A belt idler turns on a fixed 12 mm axle that can be shifted 5 mm to tension the belt, and a piece at each end locks the axle to its housing and hides the slot. The axle lies in a slot 12.1 mm wide and 19.1 mm long. Around the slot the housing has a recess 3 mm deep, 36.5 mm wide and 41.5 mm long. Each end of the axle stops 0.3 mm below the recess's floor and has an M5 thread for a button-head screw, whose head is 9.5 mm across. Two screws elsewhere take the belt's pull, so this piece only clamps. It sits in the open on a press shop robot, where hands and oil reach it. Annual need: 600.

A round disc can be turned from bar and parted off, with only its back to face afterwards. Free-cutting steel suits that, and the load is only one M5 screw's clamping force.

At 36 mm it fits the 36.5 mm recess and can follow the axle along it. Shifted 2.5 mm from the middle, it still covers the far end of the slot by 18 − 2.5 − 9.55 = 6 mm, so it always bears on the housing at both ends. Because the axle stops short of the floor, tightening the screw pulls the disc on to the housing and not on to the axle.

It is 4 mm thick and stands 1 mm out of the recess. That rim is chamfered by 1 mm for hands. The hole is 5.5 mm.

The model, in CadQuery:

```python
"""Idler disc."""

import cadquery as cq

CLEAR = {3: 3.4, 4: 4.5, 5: 5.5, 6: 6.6, 8: 9, 10: 11, 12: 13.5}
DISC_D = 36
DISC_SINK = 3


def turned(points):
    """Revolves an outline of (diameter, z) about the z axis."""
    return (
        cq.Workplane("XZ")
        .polyline([(d / 2, z) for d, z in points])
        .close()
        .revolve(360, (0, 0, 0), (0, 1, 0))
    )


top = DISC_SINK + 1
disc = turned([(CLEAR[5], 0), (DISC_D, 0), (DISC_D, top - 1), (DISC_D - 2, top), (CLEAR[5], top)])

result = disc
```
